This piece carries an android's 3 kg head on the drive that turns the neck. Measure from the drive's output face and axis; the front is negative y.

- Drive: 12 mm pilot, four M3 threads on a 22 mm circle, at 45° to the front.
- Tilt pivot: a 4 m6 pin running fore and aft, held tight at y = -17, 148 mm up. A cross 9 mm high swings ±15° round it; its window is 23 mm wide and 6.2 mm deep.
- Two servos bear on the plane y = -14, with axes at x = ±14, 37 mm up. Each has a 16 mm horn 3 mm proud, and two M2 threads 59 mm up, 6.5 mm either side of its axis.
- A clamp box behind them, 64 mm wide, takes 2.9 mm screws at x = ±28, 26 and 64 mm up.

The head's centre lies 60 mm above the pivot. The body bows 20° and the head nods 25° more. Indoors; 50 a year.

A foot on the drive and an upright in front of the axis make an angle, so I saw it from thicker aluminium angle with a leg of at least 154 mm, mill both legs to 6 mm and anodise it. Six millimetres also fits the cross's 6.2 mm window; a wall left as extruded could be too thick for it.

The upright keeps 66 mm of width up to 68 mm, to back the clamp box. Above that it tapers to a 12 mm wide round end, which leaves the cross room to swing. The pin's hole is 3.98 mm, for a press fit. Two 17 mm holes let the horns turn, and M2 and M3 clearance holes take the screws. The foot ends in a 17 mm radius round the 12 mm bore.

The weakest section lies across the horn holes: 32 mm is left, a modulus of 192 mm³. Bowed and nodded, the head gives 29.4 N × 80 mm = 2.4 N m there, or 12 MPa. That is little for 6061-T6.

The part in CadQuery (millimetres):

```python
"""Neck post. The origin is the middle of the angle's outer corner, on the drive's output face: x runs back, with the drive's axis at x = 20, y runs across and z up."""

import math
import cadquery as cq

CLEAR = {2: 2.4, 3: 3.4, 4: 4.5, 8: 9}
LEFT = 1
RIGHT = -1
ROUND_SERVO = {"length": 40, "pilot": 12, "out_circle": 22, "screws": 4, "thread": 3}
FLANGE_UP = 3
BUS_CASE = ((-26, 10), (-10, 10), (-14, 14))
BUS_HORN = 16
BUS_CASE_HOLES = [(-22, -6.5), (-22, 6.5)]
NECK_DECK_Z = 1374
NECK_DECK_T = 8
ANGLE_T = 6  # wall of both legs
NECK_PIVOT_Z = 1573
PUSH_SERVO_X = 14
PUSH_SERVO_Z = 1462
NECK_PIN_SEAT = 3.98
CRADLE_HALF = 32
CRADLE_SCREWS = [(x, PUSH_SERVO_Z + z) for x in (-28, 28) for z in (-11, 27)]


def polar(radius, degrees):
    return radius * math.cos(math.radians(degrees)), radius * math.sin(math.radians(degrees))


def bolt_circle(diameter, count):
    return [polar(diameter / 2, 360 * (k + 0.5) / count) for k in range(count)]


def module_high(module):
    return module["length"] + FLANGE_UP


def leg_plate(plane, wall, width, reach, radius, bore, holes, straight=0):
    """Full width at the corner, then straight flanks that run into the round end."""
    root, half = max(straight, wall + 2), width / 2
    turn = math.degrees(math.atan2(half, root - reach) - math.acos(radius / math.hypot(half, root - reach)))
    u, v = polar(radius, turn)
    outline = (
        cq.Workplane(plane)
        .moveTo(0, -half)
        .lineTo(root, -half)
        .lineTo(reach + u, -v)
        .threePointArc((reach + radius, 0), (reach + u, v))
        .lineTo(root, half)
        .lineTo(0, half)
        .close()
    )
    for u, v, diameter in [(0, 0, bore), *holes]:
        outline = outline.moveTo(reach + u, v).circle(diameter / 2)
    return outline.extrude(wall)


NECK_FACE = NECK_DECK_Z + NECK_DECK_T + module_high(ROUND_SERVO)
UPRIGHT_Y = BUS_CASE[2][0] - ANGLE_T / 2  # middle of the post's upright, from the yaw axis
UPRIGHT_HOLES = [(PUSH_SERVO_Z - NECK_PIVOT_Z - u, side * PUSH_SERVO_X + v, d) for side in (LEFT, RIGHT) for u, v, d in [(0, 0, BUS_HORN + 1), *((*p, CLEAR[2]) for p in BUS_CASE_HOLES)]]
UPRIGHT_HOLES += [(z - NECK_PIVOT_Z, x, CLEAR[3]) for x, z in CRADLE_SCREWS]
OUTPUT_HOLES = [(*p, CLEAR[ROUND_SERVO["thread"]]) for p in bolt_circle(ROUND_SERVO["out_circle"], ROUND_SERVO["screws"])]
WIDTH = 2 * CRADLE_HALF + 2

foot = leg_plate(cq.Plane.named("XY"), ANGLE_T, WIDTH, ANGLE_T / 2 - UPRIGHT_Y, 17, ROUND_SERVO["pilot"], OUTPUT_HOLES)
upright = leg_plate(
    cq.Plane(origin=(0, 0, 0), xDir=(0, 0, 1), normal=(1, 0, 0)),
    ANGLE_T,
    WIDTH,
    NECK_PIVOT_Z - NECK_FACE,
    6,
    NECK_PIN_SEAT,
    UPRIGHT_HOLES,
    straight=68,
)

result = foot.union(upright)
```
